When a 40 kg robot touches something at 0.3 m/s, its rubber bumper gives about 5 mm, for a peak near 720 N. A stiff member behind the plastic shell must carry that to the chassis. Datum: the floor midway between the wheels, y to the rear.

- Height: the top lies at 52 mm, where the chassis's spacers end. A lead runs below, so stay above 42 mm.
- The shell's inner face is a rounded front, about 227.5 mm ahead and 217.5 mm to each side. Stay within 1 mm of it.
- Six M6 screws come down from the chassis through spacers, at (±26, −212), (±140, −174) and (±178, −112).
- Castors swivel about (±86, −160): wheels 50 mm in diameter and 20 mm wide, trailing 23 mm.
- The shell's own screws are driven from below at (±45, −211) and (±175, −134), with heads of 7.6 mm.
- Three drop sensors under the chassis watch the floor past the beam: one at (0, −200), 18 mm across and 13 mm along the robot, and two at (±150, −146), turned by 90°. Keep their view open.
- The drive wheels' pivots hang at the beam's height, from y = −115 to the rear and from 115 to 165 mm to each side.
- 600 a year, in dry halls.

The castors decide the strength. They need round bays of 94 mm diameter, which keep over 5 mm from the swivelling wheels and leave only some 7.4 mm of beam in front. That narrow place lies between screws 120 mm apart. Taken as a simple span, 720 N bends it with 21.6 N m, and at 8 mm thickness the stress is about 300 MPa. S355 yields at 355 MPa. A 6 mm plate would reach nearly 400 MPa, so I take 8 mm.

A flat plate cut by laser follows the shell's curve exactly, where a bent bar would need a forming tool. Its outer edge stands under 1 mm behind the shell, so the plastic meets steel before its own fixings are strained.

The six screws thread straight into the plate, which saves loose nuts. Four 10 mm holes let the shell's screws and their driver pass from below.

A laser leaves sharp edges, and a hand that lifts the robot meets them. So the edges are broken by 0.3 mm round both faces and at every hole, and the six upright corners get the same with a file. At the narrow place this costs under 1% of the strength.

CAD program (FreeCAD, mm):

```python
"""Bumper beam. It stands close behind the lower shell, and takes a bump from the bumper to the chassis."""

import math
import FreeCAD as App
import Part
from FreeCAD import Vector

Z = Vector(0, 0, 1)
SIDES = (1, -1)  # the robot faces -y; its left is +x
FAR = 400  # beyond any cover
SEAM_Y = 6
BASE_PLAN = (220, 230, 240, 2.5, 3.2)
CASTORS = [(s * x, y) for x, y in ((86, -160), (135, 160)) for s in SIDES]  # they swivel 5 mm or more from covers and frame
SHELL_TABS = [(45, -211), (175, -134)]
BEAM_Z, BEAM_T, BEAM_INSET, BEAM_BOLTS, CASTOR_BAY = 44, 8, 3, [(26, -212), (140, -174), (178, -112)], 94  # the beam behind the bumper hangs under the chassis
BEAM_BREAK = 0.3  # a hand that lifts the robot meets the beam: its edges are broken, the six upright corners with a file
BEAM_STEPS = [(BEAM_Z, BEAM_BREAK), (BEAM_Z + BEAM_BREAK, 0), (BEAM_Z + BEAM_T - BEAM_BREAK, 0), (BEAM_Z + BEAM_T, BEAM_BREAK)]  # heights, and how far the edges stand back there
BEAM_EDGE = [(10, -209, 4), (18, -198, 6), (75, -198, 0), (120, -163, 0), (161, -163, 6), (161, -126, 6), (167, -120, 4), (167, -101, 5), (FAR, -101, 0), (FAR, FAR, 0)]


def mirrored(half):
    """A whole outline from its right half."""
    return [*half, *[(-u, v, r) for u, v, r in reversed(half)]]


def pairs(points):
    """Each point and its twin across the middle."""
    return [(s * x, y) for x, y in points for s in SIDES]


def outline(z, corners, grow=0.0):
    """A wire from corners (u, v, radius), moved outward by grow."""
    points = [Vector(u, v, z) for u, v, _ in corners]
    hand = math.copysign(1, sum(a.cross(b).z for a, b in zip(points, points[1:] + points[:1])))
    turns = []
    for k, p in enumerate(points):
        a = (p - points[k - 1]).normalize()
        b = (points[(k + 1) % len(points)] - p).normalize()
        p = p + (a + b).cross(Z) * (hand * grow / (1 + a.dot(b)))
        half = a.getAngle(b) / 2
        r = corners[k][2]
        if r:
            r = max(r + grow * hand * math.copysign(1, a.cross(b).z), 0.5)
            reach = r * math.tan(half)
            middle = p + (b - a).normalize() * (r * (1 / math.cos(half) - 1))
            turns.append([p - a * reach, middle, p + b * reach])
        else:
            turns.append([p])
    edges = []
    for turn, following in zip(turns, turns[1:] + turns[:1]):
        if len(turn) > 1:
            edges.append(Part.Arc(*turn).toShape())
        if (following[0] - turn[-1]).Length > 1e-6:
            edges.append(Part.LineSegment(turn[-1], following[0]).toShape())
    return Part.Wire(edges)


def drill(shape, points, d):
    """Holes that go through the plate, with both their edges broken."""
    bottom, top = BEAM_Z, BEAM_Z + BEAM_T
    holes = [Part.makeCylinder(d / 2, BEAM_T, Vector(x, y, bottom)) for x, y in points]
    r = d / 2 + BEAM_BREAK
    ends = [(top, -Z), (bottom, Z)]  # each with its way in
    breaks = [Part.makeCone(r, r - 1, 1, Vector(x, y, z), way) for z, way in ends for x, y in points]
    return shape.cut(holes).cut(breaks)


def arc_points(plan, z, way, mid=SEAM_Y):
    """Half of a rounded-square section, from +x round the front (way -1) or the back (1) to -x."""
    depth, n = (plan[1] + mid, plan[3]) if way < 0 else (plan[2] - mid, plan[4])
    points = []
    for k in range(17):
        c, s = math.cos(k * math.pi / 16), math.sin(k * math.pi / 16)
        r = (abs(c) ** n + abs(s) ** n) ** (-1 / n)
        points.append(Vector(plan[0] * r * c, mid + way * depth * r * s, z))
    return points


def ring_points(plan, z, inset=0.0):
    plan = (*(v - inset for v in plan[:3]), *plan[3:])
    ahead, behind = arc_points(plan, z, -1), arc_points(plan, z, 1)
    return behind[8:16] + ahead[:0:-1] + behind[:8]


def cut_out(shape, steps, corners):
    """A cut through a plate; the edges that it leaves stand back by the steps."""
    return shape.cut(Part.makeLoft([outline(z, corners, back) for z, back in steps], True, True))


def deck(steps, inset):
    """A plate that follows the base's plan in arcs; its edges stand back by the steps."""
    rings = [ring_points(BASE_PLAN, z, inset + back) for z, back in steps]
    wires = [Part.Wire([Part.Arc(p[k], p[k + 1], p[(k + 2) % 32]).toShape() for k in range(0, 32, 2)]) for p in rings]
    return Part.makeLoft(wires, True, True)


beam = deck(BEAM_STEPS, BEAM_INSET)
beam = cut_out(beam, BEAM_STEPS, mirrored(BEAM_EDGE))
beam = drill(beam, CASTORS[:2], CASTOR_BAY)
beam = drill(beam, pairs(SHELL_TABS), 10)  # the shell's screws go in through these
beam = drill(beam, pairs(BEAM_BOLTS), 6)

result = beam
Part.show(result)
```
